We want a depth camera beside a robot's gripper, looking past the fingers at the bench. Design what holds it.

Zero is the tool axis and the flat face toward the arm. The holder is gripped between two 75 mm discs, with room for up to 4 mm of thickness. Through it pass a 31.5 mm centring spigot, four M6 screws on a 50 mm circle at 45°, 135°, 225° and 315°, and a 6 mm dowel on that circle at 180°. The camera goes at 90°.

The camera weighs 72 g and is 25 mm deep. Its back has two M3 threads 45 mm apart, centred 71 mm from the axis and 91 mm forward, and must lean so that the camera looks 10° away from the axis. The gripper's body fills 37.5 mm radius all the way.

A 3.5 mm cable leaves the camera and must not pull on its plug. A hand may push the camera with 50 N. 5,000 a year.

Camera and mounting face lie 91 mm apart along the axis, both nearly square to it. A Z of bent sheet joins them in one piece. 5052-H32 bends without cracking, and a laser cuts the outline and all holes in one go.

The sheet is 3 mm thick. A 75 mm disc with a 32.5 mm hole and five 6.6 mm holes lies in the joint; the fits there belong to the neighbours, so the holes are loose.

A leg 40 mm wide runs forward, 48 mm from the axis, which leaves 10.5 mm to the gripper. A push of 50 N at the camera's front, 116 mm forward, bends its root with 50 x 116/(40 x 3²/6) = 97 MPa, about half of yield. The inside bend radius is 4 mm.

The second bend is 100°, not 90°, and gives the camera its 10°. The foot there widens to 56 mm for the two screws. A 5 mm hole near the leg's edge takes a tie, which holds the cable before its plug.

CAD program (FreeCAD, mm):

```python
"""Camera bracket."""

import FreeCAD as App
import Part
from FreeCAD import Vector
from math import cos, radians, sin

CLEARANCE = {1.6: 1.8, 2.5: 2.7, 3: 3.4, 4: 4.5, 5: 5.5, 6: 6.6}
TOOL_BOLT_R = 25
TOOL_RECESS = 31.5
BRACKET = 3
GRIPPER_R = 37.5
TOOL_SCREWS = (45, 135, 225, 315)
CAMERA_TILT = 10
CAMERA_SCREWS = 45
CAMERA_HOLE = 3.6
BRACKET_LEG, BRACKET_WIDTH, BRACKET_HEAD, BRACKET_BEND, BRACKET_DROP, BRACKET_FOOT = 48, 40, (56, 12), 4, 94, 15
BRACKET_TIE, BRACKET_TIE_HOLE = (-13, 52), 5  # for the tie that takes the pull off the camera's plug


def polar(r, angle, z=0):
    return Vector(r * cos(radians(angle)), r * sin(radians(angle)), z)


def mount_holes():
    """Where the four M6 screws and the dowel pass."""
    return [polar(TOOL_BOLT_R, a) for a in sorted((*TOOL_SCREWS, 180))]


def bracket_ring(arm):
    """The part of the camera bracket that is gripped between the two discs, with its arm out to y = arm."""
    ring = Part.makeCylinder(GRIPPER_R, BRACKET)
    ring = ring.fuse(Part.makeBox(BRACKET_WIDTH, arm, BRACKET, Vector(-BRACKET_WIDTH / 2, 0, 0))).removeSplitter()
    corners = [e for e in ring.Edges
               if abs(e.CenterOfMass.z - BRACKET / 2) < 0.01 and 1 < e.CenterOfMass.y < GRIPPER_R]
    ring = ring.makeFillet(4, corners)
    holes = [Part.makeCylinder(TOOL_RECESS / 2 + 0.5, BRACKET)]
    holes += [Part.makeCylinder(CLEARANCE[6] / 2, BRACKET, p) for p in mount_holes()]
    return ring.cut(holes)


def bracket_bend(y, z, start, end):
    """A bend across the bracket's width, about (y, z), between two angles from +y toward +z."""
    def at(r, angle):
        return Vector(-BRACKET_WIDTH / 2, y + r * cos(radians(angle)), z + r * sin(radians(angle)))

    inner, outer, middle = BRACKET_BEND, BRACKET_BEND + BRACKET, (start + end) / 2
    profile = Part.Wire([
        Part.Arc(at(inner, start), at(inner, middle), at(inner, end)).toShape(),
        Part.LineSegment(at(inner, end), at(outer, end)).toShape(),
        Part.Arc(at(outer, end), at(outer, middle), at(outer, start)).toShape(),
        Part.LineSegment(at(outer, start), at(inner, start)).toShape(),
    ])
    return Part.Face(profile).extrude(Vector(BRACKET_WIDTH, 0, 0))


def bracket_leg(start, end):
    """The leg of the camera bracket, between two distances from the bracket's face toward the arm."""
    leg = Part.makeBox(BRACKET_WIDTH, BRACKET, end - start, Vector(-BRACKET_WIDTH / 2, BRACKET_LEG, start))
    x, z = BRACKET_TIE
    return leg.cut(Part.makeCylinder(BRACKET_TIE_HOLE / 2, BRACKET, Vector(x, BRACKET_LEG, z), Vector(0, 1, 0)))


def bracket_foot():
    """The foot on which the camera's back lies, from the end of its bend outward."""
    length, width = BRACKET_HEAD
    head = Part.makeBox(length, width, BRACKET, Vector(-length / 2, BRACKET_FOOT - width / 2, -BRACKET))
    head = head.makeFillet(3, [e for e in head.Edges if abs(e.CenterOfMass.z + BRACKET / 2) < 0.01])
    neck = Part.makeBox(BRACKET_WIDTH, BRACKET_FOOT, BRACKET, Vector(-BRACKET_WIDTH / 2, 0, -BRACKET))
    foot = head.fuse(neck).removeSplitter()
    corners = [e for e in foot.Edges
               if abs(e.CenterOfMass.z + BRACKET / 2) < 0.01
               and abs(abs(e.CenterOfMass.x) - BRACKET_WIDTH / 2) < 0.01 and e.CenterOfMass.y > 1]
    foot = foot.makeFillet(3, corners)
    return foot.cut([Part.makeCylinder(CAMERA_HOLE / 2, BRACKET, Vector(x, BRACKET_FOOT, -BRACKET))
                     for x in (-CAMERA_SCREWS / 2, CAMERA_SCREWS / 2)])


BRACKET_ARM, LEG_START = BRACKET_LEG - BRACKET_BEND, BRACKET + BRACKET_BEND
LEG_END, FOOT_START = BRACKET_DROP - LEG_START, BRACKET_LEG + LEG_START
BRACKET_FOOT_AT = (App.Placement(Vector(0, FOOT_START, LEG_END), App.Rotation(Vector(1, 0, 0), -CAMERA_TILT))
                   * App.Placement(Vector(0, 0, LEG_START), App.Rotation()))

bracket = bracket_ring(BRACKET_ARM).multiFuse([
    bracket_bend(BRACKET_ARM, LEG_START, -90, 0),
    bracket_leg(LEG_START, LEG_END),
    bracket_bend(FOOT_START, LEG_END, 180, 90 - CAMERA_TILT),
    bracket_foot().transformed(BRACKET_FOOT_AT.toMatrix()),
]).removeSplitter()

result = bracket
Part.show(result)
```
